- Joins the minus side of a drive's DC link: 679 V, 480 A. 2,000 a year.
- Datum: x = 0 in the middle, z = 0 at the IGBTs' minus terminals.
- To connect, M6: IGBTs x ±31.5, ±94.5, ±157.5; capacitors x -138.85, 25.15, z -150, -234, -318; standoffs x ±178, z -172, -296. Bushes 14 across reach the plate's rear.
- M10 bars: x 63, z -100 and x 24, z -364. M4 wires: x ±144, z -353. Both screw into self-clinching nuts, pressed in from the rear: M10 in reamed 14 mm holes, M4 in 5.4 mm holes.
- A plus plate lies behind, under 1 mm film. Other poles need 9.9 mm along the film:
  - posts 14 across at the IGBTs' x, z -28 and 28
  - screws 12 across at x -107.15, -56.85, -25.15, 56.85, 107.15, 138.85, in the capacitors' rows
  - plus bars 40 wide: x -63, z -115 to -69; x -24, below z -349.
  - M4 wire screws 9 across: x -57, z -353; x ±82, z -384.

One flat sheet reaches every minus terminal, and because it covers the plus plate at 1 mm, the opposed currents keep the inductance between capacitors and IGBTs low. It is 3 mm copper, laser-cut and tinned; a die for a sheet of 374 x 391 mm wouldn't pay at 2,000 a year.

Most of the shape comes from the 9.9 mm of creepage. I leave at least 11 mm to posts, screws and bars: holes of 36 mm round the 14 mm posts, and windows of 34 mm round the 12 mm screws, joined to slots where two are neighbours. The upper edge ends 11 mm below the IGBTs' plus bushes. The plus bar at x -63 gets a window with 12 mm round it. Below the two lower left capacitors the plate is open, which frees the other plus bar.

Between the posts' holes 150 mm of width is left: 480 / (150 x 3) = 1.1 A/mm². The tab to the lower bar is 48 mm wide and carries 3.3 A/mm² ahead of its bolt.

The model, in FreeCAD:

```python
"""Minus plate. The brief's z = 0 is z = 665 here; the plate's rear is at y = -186.5, and its front looks toward -y."""

import math
import FreeCAD as App
import Part
from FreeCAD import Vector


def both(*points):
    """Each point and its mirror image in the first coordinate."""
    return [(side * u, v) for u, v in points for side in (-1, 1)]


def grid(us, vs):
    return [(u, v) for v in vs for u in us]


def row(count, pitch, middle=0):
    return [middle + (k - (count - 1) / 2) * pitch for k in range(count)]


BAR_W = 40
CLEAR = {3: 3.4, 4: 4.5, 5: 5.5, 6: 6.6, 8: 9, 10: 11, 12: 13.5}
CLINCH = {3: (4.2, 0.9, 6.3, 1.5), 4: (5.4, 0.9, 7.9, 2), 5: (6.4, 0.9, 8.7, 2), 6: (8.7, 0.9, 11, 4), 8: (10.5, 1.4, 12.7, 5.5), 10: (14, 2.2, 17.5, 7), 12: (17, 3.05, 20.5, 8.5)}  # shank and its length, body and its height
CLINCH_HOLE = {d: sizes[0] for d, sizes in CLINCH.items()}
WASHER = {4: (9, 1), 5: (10, 1.2), 6: (12, 1.5), 8: (18, 2), 10: (23, 2.5), 12: (29, 3)}  # conical, drawn pressed flat
DECK_Y = -130
SINK_STOP_T = 2
SINK_T = 20
SINK_Y = DECK_Y - SINK_STOP_T - SINK_T
IGBT_H = 30.5
IGBT_STEP = 28
IGBT_PITCH, IGBT_Z = 63, 665
IGBT_X = row(6, IGBT_PITCH)
IGBT_OUT, IGBT_MINUS = (grid(IGBT_X, [z]) for z in row(3, IGBT_STEP, IGBT_Z)[:2])
BUS_T, FILM_T, BUSH_D = 3, 1, 14
CREEPAGE = 11
BUS_HOLE, CAN_WINDOW = BUSH_D + 2 * CREEPAGE, WASHER[6][0] + 2 * CREEPAGE
PLUS_Y = SINK_Y - IGBT_H  # the rear faces of the plates
MINUS_Y = PLUS_Y - BUS_T - FILM_T
BUS_HALF = 183
BUS_WAIST = 548
BUS_BOTTOM = 297
BUS_TAB = 284
MINUS_TOP = IGBT_Z + 10
MINUS_TAB = (8, 56)
MINUS_KNEE = 320
CAN_STEP = 31.7
BANK_Z = 431
CAN_X, CAN_Z = row(4, 82), row(3, 84, BANK_Z)
CAN_MINUS = grid([x - CAN_STEP / 2 for x in CAN_X[::2]], CAN_Z)
EAR_W = 16
EAR_Z = 312
MINUS_EARS = both((144, EAR_Z))
CRADLE_FLANGES = (-178, 178)
BUS_SUPPORTS = grid(CRADLE_FLANGES, row(2, 124, BANK_Z))
BUS_FLANK = 187
TERMINAL_PITCH = 48
TERMINAL_X = row(8, TERMINAL_PITCH)  # L1, L2, L3, plus, minus, U, V, W
LINK_X = 63
LINK_STEP_Z = 596
DC_BOLT_Z = 301
LINK_BOLT_Z = 565
MINUS_BOLTS = [(LINK_X, LINK_BOLT_Z), (TERMINAL_X[4], DC_BOLT_Z)]
LAP = 15


def discs(d, points):
    """Cylinders through the plate's thickness at (x, z) points."""
    return [Part.makeCylinder(d / 2, BUS_T, Vector(x, MINUS_Y, z), Vector(0, -1, 0)) for x, z in points]


def outline(points, r):
    """A prism of the plate's thickness over (x, z) points, its corners rounded."""
    corners = [Vector(x, MINUS_Y, z) for x, z in points]
    arcs = []
    for before, corner, after in zip(corners[-1:] + corners[:-1], corners, corners[1:] + corners[:1]):
        a = (before - corner).normalize()
        b = (after - corner).normalize()
        half = a.getAngle(b) / 2
        setback = r / math.tan(half)
        middle = corner + (a + b).normalize() * (r / math.sin(half) - r)
        arcs.append((corner + a * setback, middle, corner + b * setback))
    edges = []
    for arc, following in zip(arcs, arcs[1:] + arcs[:1]):
        edges.append(Part.Arc(*arc).toShape())
        edges.append(Part.LineSegment(arc[2], following[0]).toShape())
    return Part.Face(Part.Wire(edges)).extrude(Vector(0, -BUS_T, 0))


def rect(u0, u1, v0, v1, r):
    return outline([(u0, v0), (u1, v0), (u1, v1), (u0, v1)], r)


def rects(w, h, points, r):
    return [rect(x - w / 2, x + w / 2, z - h / 2, z + h / 2, r) for x, z in points]


def link_foot(grow):
    """The room round the plus link bar's foot."""
    return rect(-LINK_X - BAR_W / 2 - grow, -LINK_X + BAR_W / 2 + grow, LINK_BOLT_Z - LAP - grow, LINK_STEP_Z + grow, grow)


(inner, outer), low, arch = MINUS_TAB, EAR_Z - EAR_W / 2, CAN_Z[0] + CAN_WINDOW / 2
singles = grid([x + CAN_STEP / 2 for x in CAN_X[::2]], CAN_Z)
leg, flank = singles[0][0] - CAN_WINDOW / 2, [(BUS_HALF, MINUS_TOP), (BUS_HALF, BUS_WAIST - CREEPAGE), (BUS_FLANK, CAN_Z[-1])]

part = outline([
    *flank, (BUS_FLANK, BUS_BOTTOM), (outer, BUS_BOTTOM), (outer, BUS_TAB), (inner, BUS_TAB), (inner, MINUS_KNEE), (-inner, MINUS_KNEE + 2 * inner),
    (-inner, arch), (leg, arch), (leg, low), (-BUS_FLANK, low), *[(-x, z) for x, z in flank[::-1]]], 4)

openings = discs(CLINCH_HOLE[4], MINUS_EARS)
openings.append(link_foot(CREEPAGE + 1))
openings += discs(CLEAR[6], IGBT_MINUS + CAN_MINUS + BUS_SUPPORTS)
openings += discs(BUS_HOLE, IGBT_OUT)
openings += discs(CAN_WINDOW, singles[1:])
openings += rects(CAN_STEP + CAN_WINDOW, CAN_WINDOW, grid(CAN_X[1::2], CAN_Z)[1:], 16.5)
openings += discs(CLINCH_HOLE[10], MINUS_BOLTS)

result = part.cut(openings)
Part.show(result)
```
